A cover for the 45° front of a bench spectrophotometer carries its measuring head and is wiped with 70% ethanol; we need 3,000 a year. It lies in a tray 195x253 mm inside its rim, its floor 10.5 mm under the cover's face, with 3.4 mm screw holes at x ±93.5, 133 mm down the slope, and x ±90, 238 mm down; M4 screws from the screen's rail arrive at x ±77.5, 14 mm down. The tray's floor is open from 28 to 231 mm down: 76 mm wide at the top, 120 at 50 mm down, 161 at 82, 160 at 110 and 150 at the bottom. With y forward and z up from the slope's top edge, the head and a 185 mm shelf, centred on y 108 and bevelled 0.8 mm round its underside, rest at z -66.5: the head has M3 threads at (±10, 49) and (±13, 119), a 3 mm sleeve at y 52, a 33x24 mm frame at y 97.5 and a 28 mm square motor at y 157, pressed with 30 N; leads drop from the head at (±17.6, 82), (0, 129) and (0, 132); a 7x14.5x14 mm USB socket faces forward at x -20, z -154.5.

Head and shelf need a level floor in a sloping cover. In front that floor stands out as a round pod of 74 mm radius; behind, it sinks into the slope as a niche of 93 mm radius, 0.5 mm clear of the shelf.

Such a shape at this volume suits injection-moulded PC-ABS, with 2.5 mm walls and drawn along the slope's normal. The outline leaves 0.3 mm a side in the tray's mouth, and bosses reach down to its floor. Those for the rail's M4 screws have 5 mm holes for heat-set inserts.

Two windows let the frame and motor hang through, with 3.5 and 1.5 mm to spare at each side. Their front edges are bevelled at 47°, so the mould closes without slides. In front, the motor has 1 mm of air. With 2 mm, its window's bevel would break out 0.3 mm through the pod's front at both corners; with 1 mm, 0.7 mm of plastic stays there. The pod's round holes lie at 45° to the draw and are drilled later.

The USB socket is bonded between two ribs. Grooves milled into them end behind the socket, so a plug's push lands on solid plastic.

CAD program (build123d, mm):

```python
"""Fascia. The part has x across, y down the slope and z out of its face, from the slope's top edge.
The places of the head, pod, shelf and USB socket are level instead: y forward, z up from 194.5 mm under that edge. DECK is the tray."""

from functools import cache
from math import cos, radians, sin, tan
from build123d import *

CUT = Mode.SUBTRACT
WALL = 2.5
DRAFT = 1.2
COVE = WALL / 2  # the radius in the mouldings' inside corners
CLEAR_M3 = 3.4
INSERT_D = 5  # the hole for an M4 heat-set insert, whose knurl stands beyond it
BOSS_D = 6.2
PILOT = 2.4
PIN_DRAFT = 0.6
SLOPE, DECK_TOP = 45, 194.5
DECK_W = 200
DECK_L = 258
DECK_T = 13
DECK_R = 15
DECK = Pos(0, 0, DECK_TOP) * Rot(-SLOPE, 0, 0)
FASCIA_SCREWS = [(-93.5, 133), (93.5, 133), (-90, 238), (90, 238)]
POD_R, POD_Y, POD_Z, POD_FLARE, POD_BLEND = 74, 103, 128, 8, 6
SHELF_Y = 108
NICHE_R = 93
FRONT_USB = Pos(-20, POD_Y + POD_R - 2.8, 40) * Rot(-90, 0, 0)
USB_W, USB_H, USB_L, USB_R = 14.5, 7, 14, 2.1  # USB-A socket in its moulded body
DECK_RAIL_Y = 14
DECK_RAIL_SCREW = 77.5
KEEL_T = 10
HEAD = Pos(0, 65, POD_Z + KEEL_T)
ARM_L = 92
FIBRE_Y = -13
HEAD_SCREWS = [(-10, -16), (10, -16), (-13, 54), (13, 54)]
POCKET_Y = 31
POD_WINDOWS = [(40, 34, POCKET_Y - 0.5), (31, 44, ARM_L - 8.3)]  # width, length, middle; the motor's bevel stops 0.7 short of the pod's front
POD_HOLES = [(HEAD_SCREWS, CLEAR_M3), ([(0, FIBRE_Y)], 6)]


def pad(w, h, z0, z1, at=(0, 0), r=0, draft=0, on=Location(), mode=Mode.ADD):
    """A rectangle with round corners, extruded from z0 to z1 and narrowing by the draft."""
    faces = []
    for z, less in ((z0, 0), (z1, abs(z1 - z0) * tan(radians(draft)))):
        with BuildSketch(Plane(on * Pos(*at, z))) as outline:
            RectangleRounded(w - 2 * less, h - 2 * less, r - less) if r else Rectangle(w - 2 * less, h - 2 * less)
        faces.append(outline.sketch.face())
    return loft(faces, ruled=True, mode=mode) if draft else extrude(faces[0], z1 - z0, mode=mode)


def pins(spots, d, z0, z1, draft=0, on=Location(), mode=Mode.ADD):
    """A round boss or hole at each spot, d across at z0."""
    length, base = abs(z1 - z0), (Align.CENTER, Align.CENTER, Align.MIN)
    with Locations(*[on * Pos(*spot, z0) * Rot(0 if z1 > z0 else 180, 0, 0) for spot in spots]):
        if draft:
            return Cone(d / 2, d / 2 - length * tan(radians(draft)), length, align=base, mode=mode)
        return Cylinder(d / 2, length, align=base, mode=mode)


def holes(spots, d, z0, z1, draft=0, on=Location()):
    return pins(spots, d, z0, z1, draft, on, CUT)


def prism(plane, points, start, end, r=0, mode=Mode.ADD):
    """A polygon on the plane, extruded along its normal."""
    with BuildSketch(plane.offset(start)) as outline:
        Polygon(*points, align=None)
        if r:
            fillet(outline.vertices(), r)
    return extrude(outline.sketch.face(), end - start, dir=plane.z_dir, mode=mode)


def window(w, h, lean, on):
    """Cuts through a wall, under z = 0, that stands at the slope's angle to the mould's pull; the edge on the side lean is bevelled so that it draws."""
    faces, inside = [], -WALL - 1.2
    for z in (inside, 1.2):
        flare = (z - inside) * tan(radians(SLOPE + 2))
        with BuildSketch(Plane(on * Pos(0, lean * flare / 2, z))) as outline:
            Rectangle(w + flare / 20, h + flare)
        faces.append(outline.sketch.face())
    return loft(faces, ruled=True, mode=CUT)


def bottom(piece):
    return piece.faces().sort_by(Axis.Z)[0]


def edges_at(piece, z):
    """The edges that lie level at this height."""
    return piece.edges().filter_by(Plane.XY).filter_by_position(Axis.Z, z - 0.01, z + 0.01)


WORLD = DECK.inverse()


def fascia_form(inset):
    """The slope with the pod standing out of it and the niche sunk into it."""
    r, flare = POD_R - inset, radians(POD_FLARE)
    x, y = r * cos(flare), POD_Y + r * sin(flare)
    with BuildPart() as piece:
        with BuildSketch(Plane.XY.offset(5)):
            with BuildLine():
                ThreePointArc((x, y), (0, POD_Y + r), (-x, y))
                Polyline((-x, y), (-x - y * tan(flare), 0), (x + y * tan(flare), 0), (x, y))
            make_face()
        extrude(amount=DECK_TOP + 20)
        pad(DECK_W + 20, DECK_L + 80, -inset, -150, (0, DECK_L / 2), on=DECK)
        foot = max(piece.faces().filter_by(Plane(DECK)), key=lambda f: (WORLD * Pos(f.center())).position.Z)
        fillet(foot.inner_wires()[0].edges(), POD_BLEND + inset)
        edge = DECK_TOP - POD_Z + inset * (1 - 1 / cos(radians(SLOPE)))
        prism(Plane.YZ, [(edge, POD_Z - inset), (DECK_L, POD_Z - inset), (DECK_L, POD_Z - inset + 200), (edge - 200, POD_Z - inset + 200)], -DECK_W, DECK_W, mode=CUT)
        with BuildPart(mode=CUT) as niche:
            pins([(0, SHELF_Y)], 2 * (NICHE_R + inset), POD_Z - inset, DECK_TOP + 20)
            if not inset:
                fillet(bottom(niche).edges(), COVE)
        if inset == WALL:  # round the pod's ceiling, and behind the niche's arch
            ceiling = edges_at(piece, POD_Z - inset).filter_by(lambda e: e.center().Y > edge + 1)
            fillet(ceiling + piece.edges().filter_by(GeomType.ELLIPSE).sort_by(SortBy.LENGTH)[-1:], COVE)
    return piece.part.moved(WORLD)


@cache
def fascia_moulding():
    inner, rail_screws = WALL - DECK_T, [(side * DECK_RAIL_SCREW, DECK_RAIL_Y) for side in (-1, 1)]
    w, length, r = DECK_W - 2 * WALL - 0.6, DECK_L - 2 * WALL - 0.6, DECK_R - WALL - 0.3
    with BuildPart() as piece:
        add(fascia_form(0))
        add(fascia_form(WALL), mode=CUT)
        pad(w, length, -100, 100, (0, DECK_L / 2), r, mode=Mode.INTERSECT)
        face = piece.faces().filter_by(Plane.XY).sort_by(Axis.Z)[-1]
        fillet(face.outer_wire().edges(), 1.2)
        pins(FASCIA_SCREWS, BOSS_D, -WALL, inner, DRAFT)
        chamfer(edges_at(piece, inner), 0.4)  # clear of the radius in the tray's inside corner
        holes(FASCIA_SCREWS, PILOT, inner, -WALL + 0.5, PIN_DRAFT)
        pins(rail_screws, INSERT_D + 4.4, -WALL, inner, DRAFT)
        holes(rail_screws, INSERT_D, inner, -WALL + 0.3, PIN_DRAFT)
        with BuildPart(mode=Mode.PRIVATE) as cradle:  # two ribs that the front socket is bonded between
            x, y, z = (WORLD * FRONT_USB * Pos(0, 0, -8)).position
            for side in (-1, 1):
                pad(2.4, 20, z + 22, z - 12, (x + side * (USB_H / 2 + 0.2), y), draft=PIN_DRAFT)
            add(fascia_form(WALL / 2), mode=Mode.INTERSECT)
        add(cradle.part)
        for across, along, y in POD_WINDOWS:
            window(across, along, 1, WORLD * HEAD * Pos(0, y, -KEEL_T))
    return piece.part


@cache
def make_fascia():
    with BuildPart() as piece:
        add(fascia_moulding())
        for spots, d in POD_HOLES:
            holes(spots, d, -KEEL_T, -KEEL_T - WALL, on=WORLD * HEAD)
        pad(USB_H + 0.1, USB_W + 0.1, 3, -USB_L, r=USB_R, on=WORLD * FRONT_USB, mode=CUT)  # the socket's window, and grooves in the ribs at whose ends it stops
    return piece.part


result = make_fascia()
```
